- A small foot that holds an upright sheet down on a plate. Each robot needs 16, which makes 3,200 a year.
- Datum: the M5 screw's axis on the plate's top face.
- The upright sheet's face is 28 from the axis. Its lower edge may stand up to 2 above the plate. The sheet is flat, or curved to a radius of 224.
- The sheet may end up 1 mm out of place in any direction along the plate, and must still go on without filing.
- The screw has a captive washer, 15 across.
- Load: the weight of covers and an occasional knock.

At 3,200 a year a plain angle, laser-cut from 1.9 mm DC01 and bent once, is cheap and needs no tool. The lug is 20 wide. On the curved sheet that leaves a gap of only 0.2 mm at the edges, which a weld bridges.

The upright leg is 24 high, so above its bend about 20 mm lie flat against the sheet, even where that sheet starts 2 above the plate. The foot is 38 long and ends 10 beyond the screw.

The hole is 9 mm for an M5 screw, which lets the sheet move 2 mm each way, twice what is asked. The 15 mm washer still covers the hole at that limit, with 1 mm to spare. The lug is welded to its sheet and painted with it.

The part in CadQuery (millimetres):

```python
"""Foot lug. Holds a wall or the ring guard down."""

import cadquery as cq

WALL = 1.9
BEND_R = 2  # inside radius on the brake
FLOAT_HOLE = 9
LUG_W = 20
LUG_LEG = 20
FOOT_LEG = 38
FOOT_REACH = 28

lug = (
    cq.Workplane("XZ")
    .polyline([
        (FOOT_REACH, LUG_LEG + 4),
        (FOOT_REACH, 0),
        (FOOT_REACH - FOOT_LEG, 0),
        (FOOT_REACH - FOOT_LEG, WALL),
        (FOOT_REACH - WALL, WALL),
        (FOOT_REACH - WALL, LUG_LEG + 4),
    ])
    .close()
    .extrude(LUG_W / 2, both=True)
)
lug = lug.edges(cq.selectors.NearestToPointSelector((FOOT_REACH - WALL, 0, WALL))).fillet(BEND_R)
lug = lug.edges("|Y and >X and <Z").fillet(BEND_R + WALL)
lug = lug.cut(cq.Workplane("XY").circle(FLOAT_HOLE / 2).extrude(3 * WALL / 2, both=True))

result = lug
```
